- Shaft of a small brushed motor, 2,850 rpm both ways, 0.04 N m running and 0.13 at a jam. It also drives the first gear.
- Positions along the axis, in mm from the motor tube's rear end:
  - ball bearing 625 (5 bore): -6.5 to -1.5
  - commutator, 8 bore: 0 to 11
  - laminated core, 11 bore: 19 to 39
  - ball bearing 698 (8 bore): 48 to 54
  - acetal gear, 37 teeth, module 0.6, 20 degrees: 60.2 to 66.7, its axis 14.35 away. Ten teeth must drive it.
- A nylon insulator slides on against each end of the core, bore 11.24, with a counterbore 13.24 x 2.12 facing the core.
- The front bearing is fitted from the gear end.
- The commutator must run true to the bearings.
- 50,000 a year.

A ten-tooth pinion at module 0.6 has a root of only 4.9 mm, which leaves no sound wall round a bore. So the teeth are hobbed on the shaft itself, in C45 hardened there. They are shifted outward by 0.3 module, yet at 7.6 mm across the tips they still pass through the 8 mm bearing.

A 4.7 mm neck, just under the root, lets the hob run out. At a jam the tooth load is 46 N, 9.5 mm from the bearing: 437 N mm / 10.2 mm³ = 43 MPa of bending.

Apart from the neck, diameters step up from both ends to a 13 mm collar, 2 mm long. The core is pressed on from the rear over a knurled seat and stops against it. The insulator's counterbore covers the collar.

The commutator's 8.02 mm seat is ground together with the 5.005 and 8.005 mm journals, so all three share one axis.

The model, in CadQuery:

```python
"""Armature shaft."""

import math
import cadquery as cq

LEAD_IN = 0.4
LIGHT_PRESS = 0.02
STAGE_1 = (0.6, 10, 37)
PRESSURE_ANGLE = 20
SHIFT = 0.3  # outward, in modules; the acetal gear keeps a full standard tooth
BACKLASH, FIRST_THINNING = 0.1, 0.05  # mm off a tooth's thickness; this shaft's teeth take the second


def polar(radius, angle):
    return cq.Vector(radius * math.cos(math.radians(angle)), radius * math.sin(math.radians(angle)))


SEAT_DEEP = 23.5
BEARING_BOSS_END = -30.5
TUBE_L = 55
BEARING_BORE = 8
BEARING_W = 6
REAR_BEARING_BORE = 5
REAR_BEARING_W = 5
JOURNAL_FIT = 0.005
REAR_BEARING_FRONT = -1.5
BEARING_FROM = BEARING_BOSS_END + SEAT_DEEP + TUBE_L
SHEET_T = 0.5
SHEETS = 40
STACK_FROM = 19
STACK_TO = STACK_FROM + SHEETS * SHEET_T
STACK_BORE, COLLAR_D, COLLAR_L, COMMUTATOR_BORE, NECK_D, CENTRE_HOLE_D = 11, 13, 2, 8, 4.7, 1.6
COMMUTATOR_L = 11
PINION_FROM, PINION_W = 60, 7
ARMATURE_REAR = REAR_BEARING_FRONT - REAR_BEARING_W - 0.5


def tan(angle):
    return math.tan(math.radians(angle))


def half_section(*points):
    """A closed outline of (radius, z) points, to revolve about z."""
    return cq.Workplane("XZ").polyline(points).close()


def gear_outline(module, teeth, shift, thinned=0):
    """Involute teeth, each flank in two arcs, with rounded roots; one tooth points along x."""
    angle = math.radians(PRESSURE_ANGLE)
    pitch = module * teeth / 2
    base, tip, root = pitch * math.cos(angle), pitch + module * (1 + shift), pitch - module * (1.25 - shift)

    def half(radius):
        roll = math.acos(min(base / radius, 1))
        thickness = module * (math.pi / 2 + 2 * shift * math.tan(angle)) - thinned
        return math.degrees(thickness / (2 * pitch) + math.tan(angle) - angle - math.tan(roll) + roll)

    foot = max(base, root + 0.3 * module)
    radii = [foot + (tip - foot) * (k / 4) ** 1.5 for k in range(5)]
    heel = half(foot) + math.degrees(0.25 * module / root)
    tooth = []
    for side in (-1, 1):
        flank = [polar(r, side * half(r)) for r in radii]
        lower = cq.Edge.makeThreePointArc(*flank[:3])
        upper = cq.Edge.makeThreePointArc(*flank[2:])
        fillet = cq.Edge.makeTangentArc(flank[0], lower.tangentAt(0) * -1, polar(root, side * heel))
        tooth += [fillet, lower, upper]
    tooth.append(cq.Edge.makeThreePointArc(polar(tip, -half(tip)), polar(tip, 0), polar(tip, half(tip))))
    tooth.append(cq.Edge.makeThreePointArc(polar(root, heel), polar(root, 180 / teeth), polar(root, 360 / teeth - heel)))
    return cq.Wire.assembleEdges([edge.rotate(cq.Vector(0, 0, 0), cq.Vector(0, 0, 1), 360 * k / teeth)
                                  for k in range(teeth) for edge in tooth])


def pinion_outline(stage):
    return gear_outline(stage[0], stage[1], SHIFT, FIRST_THINNING if stage == STAGE_1 else BACKLASH)


rear, front = (REAR_BEARING_BORE + JOURNAL_FIT) / 2, (BEARING_BORE + JOURNAL_FIT) / 2
hub, stack, collar, sleeve, neck = (COMMUTATOR_BORE + LIGHT_PRESS) / 2, (STACK_BORE + LIGHT_PRESS) / 2, COLLAR_D / 2, STACK_BORE / 2, NECK_D / 2
collar_to, journal_to = STACK_TO + COLLAR_L, BEARING_FROM + BEARING_W
shaft = half_section((0, ARMATURE_REAR), (rear - LEAD_IN, ARMATURE_REAR), (rear, ARMATURE_REAR + LEAD_IN), (rear, REAR_BEARING_FRONT),
                     (hub - 0.2, REAR_BEARING_FRONT), (hub, REAR_BEARING_FRONT + LEAD_IN), (hub, COMMUTATOR_L),  # ground with the journals, so that the commutator runs true
                     (stack - 0.2, COMMUTATOR_L), (stack, COMMUTATOR_L + LEAD_IN), (stack, STACK_TO),  # knurled; the stack is pressed against the collar
                     (collar, STACK_TO), (collar, collar_to), (sleeve, collar_to), (sleeve, BEARING_FROM),
                     (front, BEARING_FROM), (front, journal_to - LEAD_IN), (front - LEAD_IN, journal_to),
                     (neck, journal_to), (neck, PINION_FROM), (0, PINION_FROM)).revolve(360, (0, 0, 0), (0, 1, 0))  # the hob runs out in the neck
pinion = cq.Solid.extrudeLinear(pinion_outline(STAGE_1), [], cq.Vector(0, 0, PINION_W))
centre_hole = half_section((0, ARMATURE_REAR), (CENTRE_HOLE_D / 2, ARMATURE_REAR),
                           (0, ARMATURE_REAR + CENTRE_HOLE_D / 2 / tan(30))).revolve(360, (0, 0, 0), (0, 1, 0))

result = shaft.union(cq.Workplane(obj=pinion).translate((0, 0, PINION_FROM))).cut(centre_hole)
```
